- Sets the preload of the two output bearings in a gear actuator by filling the gap between a screwed-down retainer and the front bearing.
- Datum: the bearing's front face. Its outer ring is 30 mm outside and 26.4 mm inside; the inner ring turns and must not be touched.
- The retainer's end face, 25 to 30 mm across, lies 0.8 mm from the datum in the nominal case. Tolerances of housing, shaft and bearings can open this to 1.2 mm.
- Both parts sit in a 30 mm bore.
- The bearings must be pressed 0.02 mm past zero play, on every unit.
- Static load, greased, behind the shaft seal.
- Yearly need: 500.

The gap varies by more than ten times the preload, so no fixed thickness can work. The ring is made to be ground: turned from tube to a thickness of 1.25 mm, which exceeds the widest gap, then ground to the gap measured on each unit plus 0.02 mm for the preload, about 0.8 mm in the nominal case. Free-cutting steel turns and grinds easily, and the load is only static pressure.

The bore is 26.6 mm, just larger than the inside of the bearing's outer ring, so the spacer bears on that ring alone. The outside is 29.9 mm. This leaves 0.05 mm a side in the housing, so the ring drops in and lies flat. One outer edge has a 0.2 mm chamfer.

The part in OpenSCAD (millimetres):

```openscad
// Bearing spacer, drawn as ground for the nominal gap. The blank is turned 1.25 thick.

$fn = 96;

OUTPUT_BEARING = [17, 30, 7, 21.2];  // 6903: bore, outside, width, inner ring's outside
SPACER_L = 0.8;
SPACER_RIM = OUTPUT_BEARING[1] - 0.1;  // diameter
SPACER_BORE = 26.6;  // diameter
CHAMFER = 0.2;

rotate_extrude()
    polygon([
        [SPACER_BORE / 2, 0],
        [SPACER_RIM / 2, 0],
        [SPACER_RIM / 2, SPACER_L - CHAMFER],
        [SPACER_RIM / 2 - CHAMFER, SPACER_L],
        [SPACER_BORE / 2, SPACER_L]
    ]);
```
